Users of a lubricator set the oil by counting drops through a clear dome. Inside it, oil rises to a needle at the top and then falls in drops, and a part is needed to keep the two streams apart without hiding the drops. It joins two spigots on one axis, each 6 mm in diameter and 3 mm long, pointing at each other with their roots 19.5 mm apart. From the upper one a 2.6 mm nozzle hangs 6 mm down. The dome's bore is 10.3 mm at its narrowest, and the rising oil needs a free way all round. The pressure difference is a few tenths of a bar at most. Mineral oil, 0 to 45 °C, 50,000 a year.

Rising oil goes outside and drops fall inside, so a clear tube between the spigots is enough. It is cut from extruded polyurethane, which is soft enough to stretch and stands the oil.

The bore is 5.5 mm. Pushed over the 6 mm spigots it stretches by 9%, which seals both ends with no clip or O-ring. It also leaves about 1.4 mm round the nozzle, so a drop can form and fall free of the wall.

At 8 mm outside, the wall is 1.25 mm, and a gap of about 1.1 mm stays open to the dome for the oil on its way up.

The length is 19.5 mm, from root to root, so both spigots are covered fully.

The part in CadQuery (millimetres):

```python
"""Sight tube. The oil rises outside it and drips inside it."""

import cadquery as cq

RING_TOP = 20.5
INSERT_Z = 40
SIGHT_D = 8
SIGHT_BORE = 5.5
SIGHT_L = INSERT_Z - RING_TOP

d = SIGHT_D
bore = SIGHT_BORE
length = SIGHT_L

result = cq.Workplane("XY").circle(d / 2).circle(bore / 2).extrude(length)
```
